An ionising nozzle has to be screwed into the top of a spin dryer's bowl, pointing at the axis, and this part holds it. The bowl is 316L, 3 mm thick, with an inner radius of 160 mm, and a rotor of 148 mm radius turns inside it and must stay 8 mm clear of the nozzle. The nozzle has a G1/2 thread 14 mm long, a tip 18 mm below its seat, and an O-ring in its own groove that needs a flat face out to 26.2 mm diameter; deionised water and 70 °C nitrogen reach the joint, and 40 pieces are wanted a year.

A 3 mm wall is too thin for a G1/2 thread and too curved for an O-ring, so the nozzle gets a boss of its own. It is drilled, tapped and parted off 32 mm bright bar. In 316L it welds to the bowl and stands the water.

The height of 16 mm takes the whole 14 mm thread, and it also sets how far the nozzle reaches in. With the boss's inner end at 158.75 mm radius, about level with the bowl's inside, the seat lies at 174.75 mm and the tip at 156.75 mm. That is 8.75 mm from the rotor. A boss 1 mm shorter would bring the tip inside the 8 mm limit.

The 32 mm diameter leaves 2.9 mm of flat face outside the O-ring's groove and 5.5 mm of wall round the thread. The thread runs right through, so there is no blind end to hold water.

The model, in CadQuery:

```python
"""Ioniser boss. z = 0 is its inner end, 158.75 mm from the bowl's axis, and z = 16 is the nozzle's seat."""

import cadquery as cq

BOSS_D = 32  # for the ionising nozzle
BOSS_H = 16
G12 = (20.96, 1.814)  # ISO 228 G1/2

result = (
    cq.Workplane("XY")
    .circle(BOSS_D / 2)
    .circle(G12[0] / 2)
    .extrude(BOSS_H)
)
```
